We need a fitting that hangs a removable ball-catching net on a round column and lets a volunteer take it off without tools.

Datum: the column's axis; z = 0 at the net's two thumb screws; the net lies towards 180 degrees.
- Column: 60 mm, with pilot holes for 2.9 mm tapping screws at z = 3, at 250 and 290 degrees.
- Net: a steel plate whose face stands 65 mm from the axis. It has M5 nuts at 20 mm to each side of the middle. An 8 mm steel pin, painted, 50 mm from the axis, drops in from above; it is straight from z = 14 down to -16.
- The thumb screws (M5 x 12, heads 20 mm) come from the column's side.
- A platform begins at z = 37.

The net weighs 34 N and acts 150 mm ahead of the plate's face, 5.1 N m. A shove at its top raises this to about 24 N m before the machine tips. Visible part, indoors, 1,500 a year.

The net must hang by itself before anyone reaches for a screw. So a vertical hole takes the pin first, and two thumb screws then pull the plate against a flat lug.

Ring, pin boss, webs and lug are moulded together in glass-filled nylon. The bore is 51 mm long to steady the collar. It is moulded 0.3 mm small on the radius at its foot and 0.75 at its top, and milled to 60.2, because draft would leave it loose at one end. Above the lug the wall tapers to 1.5 mm.

The lug is 3.6 mm thick at its foot and 3.1 at its top, 3.3 on average. If the screws alone took 5.1 N m over the 17 mm to the lug's foot, each would pull about 150 N. Bent over 10.8 mm, the lug would see 28 MPa. A full shove gives about 133 MPa, above the strength of moist nylon, so the pin has to share that load; this is to be tested.

The pin's hole is moulded with a taper, from 8.6 mm at the mouth to about 8.1, and drilled out to 8.3 mm, right through, when the bore is milled. The taper that is left, in the upper 17 mm, guides the pin in. Paint, about 0.07 mm a side, makes the pin 8.14 mm; without the drilling it would jam some 4 mm above its place and the screws would miss their nuts. Three short ribs stand on the ring's other sides.

The model, in build123d:

```python
"""Collar. Here z = 0 is its foot, 17 mm below the thumb screws; COLLAR_Z, COLLAR_SCREW_Z and the heights in NET_KNOBS are measured from the floor."""

import math
from build123d import *

DRAFT = 1
RIB_DRAFT = 0.5
ROOT_R = 1.2
CLEAR = 3.3
LEAD_IN = 0.5
CLEARANCE = {3: 3.4, 4: 4.5, 5: 5.5, 6: 6.4}
COLUMN_D = 60
COLLAR_Z, COLLAR_H, COLLAR_SCREW_Z, NET_PIN_X, NET_PIN_D = 624, 31, 644, -50, 8
COLLAR_TOP, COLLAR_BORE, COLLAR_RIBS, COLLAR_SCREWS = COLLAR_H + 20, COLUMN_D + 0.2, (0, 90, 270), (250, 290)
NET_KNOBS, LUG_T = [(-20, 641), (20, 641)], 3.6
HUB_X = -65


def polar(radius, angle, x=0, y=0):
    return x + radius * math.cos(math.radians(angle)), y + radius * math.sin(math.radians(angle))


def course(corners, closed=False):
    """Lines through corners (x, y), rounded where a corner is (x, y, radius)."""
    spots, ends, edges = [Vector(*c[:2]) for c in corners], [], []
    for k, corner in enumerate(corners):
        here = spots[k]
        if len(corner) < 3 or not corner[2]:
            ends.append((here, None, here))
            continue
        back, on = (spots[k - 1] - here).normalized(), (spots[(k + 1) % len(spots)] - here).normalized()
        half = math.acos(back.dot(on)) / 2
        reach, middle = corner[2] / math.tan(half), (back + on).normalized() * corner[2] * (1 / math.sin(half) - 1)
        ends.append((here + back * reach, here + middle, here + on * reach))
    for k, (start, middle, end) in enumerate(ends):
        if middle is not None:
            edges.append(Edge.make_three_point_arc(start, middle, end))
        if (closed or k < len(ends) - 1) and (ends[(k + 1) % len(ends)][0] - end).length > 1e-6:
            edges.append(Edge.make_line(end, ends[(k + 1) % len(ends)][0]))
    return edges


def upward(face):
    return face if face.normal_at().Z > 0 else -face


def outline(*corners):
    return upward(Face(Wire(course(corners, closed=True))))


def rounded(x0, x1, y0, y1, radius=0):
    return outline((x0, y0, radius), (x1, y0, radius), (x1, y1, radius), (x0, y1, radius))


def disc(d, x=0, y=0):
    return Face(Wire.make_circle(d / 2, Plane((x, y, 0))))


def shifted(corners, by, closed=False):
    """The corners moved sideways, to the left of their way; the radii follow."""
    spots, out = [Vector(*c[:2]) for c in corners], []
    for k, corner in enumerate(corners):
        before = (spots[k] - spots[k - 1]).normalized() if k or closed else (spots[1] - spots[0]).normalized()
        after = (spots[(k + 1) % len(spots)] - spots[k]).normalized() if k < len(spots) - 1 or closed else before
        spot = spots[k] + Vector(0, 0, 1).cross(before + after) * (by / (1 + before.dot(after)))
        radius = max(corner[2] - by * math.copysign(1, before.cross(after).Z), 0) if len(corner) > 2 and corner[2] else 0
        out.append((spot.X, spot.Y, radius))
    return out


def strip(corners, width):
    """A band of even width about a centre line: a rib, or the section of bent sheet."""
    return outline(*shifted(corners, width / 2), *shifted(corners, -width / 2)[::-1])


def prism(sketch, z0, z1, draft=0, edge=0):
    """The sketch at z0, drawn to z1; draft narrows it that way, and edge rounds its far end."""
    solid = Solid.extrude(sketch, Vector(0, 0, abs(z1 - z0)))
    if draft:
        solid = solid.draft([side for side in solid.faces() if abs(side.normal_at().Z) < 0.5], Plane.XY, draft)
    if edge:
        solid = solid.fillet(edge, solid.faces().sort_by(Axis.Z)[-1].edges())
    return (solid if z1 > z0 else solid.mirror(Plane.XY)).moved(Pos(0, 0, z0))


def pad(sketch, z0, z1, draft=0, edge=0, on=Plane.XY):
    add([on * prism(s, z0, z1, draft, edge) for s in (sketch if isinstance(sketch, list) else [sketch])])


def pocket(sketch, z0, z1, draft=0, edge=0, on=Plane.XY):
    add([on * prism(s, z0, z1, draft, edge) for s in (sketch if isinstance(sketch, list) else [sketch])], mode=Mode.SUBTRACT)


def inside_corners(part, *levels):
    """The edges at which two faces of a part meet in a sharp inside corner: all, or those that lie at these heights."""
    faces, solid = {}, part.solid()
    for face in part.faces():
        for edge in face.edges():
            faces.setdefault(edge, []).append(face)

    def hollow(edge):
        spot = edge @ 0.5
        a, b = (face.normal_at(spot) for face in (faces[edge][0], faces[edge][-1]))
        return a.get_angle(b) > 10 and solid.is_inside(spot + (a - b).normalized() * 0.05)

    return [edge for edge in faces if (not levels or any(abs((edge @ 0.5).Z - z) < 1e-4 for z in levels)) and hollow(edge)]


def turned(*profile):
    """A body of revolution about z from corners (radius, z)."""
    return Solid.revolve(Plane.XZ * outline(*profile), 360, Axis.Z)


def lean(depth, draft=DRAFT):
    return depth * math.tan(math.radians(draft))


def bore_seat(d, mouth, floor, stock=0):
    """A seat on the z axis with a lead-in; stock is left on its wall for the mill."""
    way, r = math.copysign(1, floor - mouth), d / 2
    add(turned((0, mouth), (r + LEAD_IN, mouth), (r - stock, mouth + way * (LEAD_IN + stock)), (r - stock - (lean(abs(floor - mouth), RIB_DRAFT) if stock else 0), floor), (0, floor)), mode=Mode.SUBTRACT)


def radial(angle, z=0):
    """A plane on the z axis whose normal points outward at that angle."""
    return Plane((0, 0, z), x_dir=(0, 0, 1), z_dir=(*polar(1, angle), 0))


stock = 0

with BuildPart() as collar:
    add(turned((0, 0), (34.15, 0), (33.55, COLLAR_H), (COLLAR_BORE / 2 + 1.5, COLLAR_TOP), (0, COLLAR_TOP)))
    bore_seat(COLLAR_BORE, 0, COLLAR_TOP, stock)
    pad([strip([polar(32, a), polar(38, a)], 4) for a in COLLAR_RIBS], 0, COLLAR_H - 2, DRAFT, 1)
    pad([*[rounded(HUB_X + 1, -31.5, y - 1.8, y + 1.8) for y in (-7.5, 7.5)], rounded(HUB_X, HUB_X + LUG_T, -27, 27, 1), disc(NET_PIN_D + 7, NET_PIN_X)], 0, COLLAR_H, RIB_DRAFT)  # lug for the net
    fillet(inside_corners(collar.part, COLLAR_H / 2), ROOT_R)
    pocket(disc(NET_PIN_D + 0.6, NET_PIN_X), COLLAR_H, 0, RIB_DRAFT)
    if not stock:
        for angle in COLLAR_SCREWS:
            pocket(disc(CLEAR), 0, COLUMN_D, on=radial(angle, COLLAR_SCREW_Z - COLLAR_Z))
        pocket([disc(CLEARANCE[5], y, z - COLLAR_Z) for y, z in NET_KNOBS], HUB_X, HUB_X + LUG_T, on=Plane.YZ)
        pocket(disc(NET_PIN_D + 0.3, NET_PIN_X), COLLAR_H, 0)  # drilled through, to clear the pin's paint

result = collar.part
```
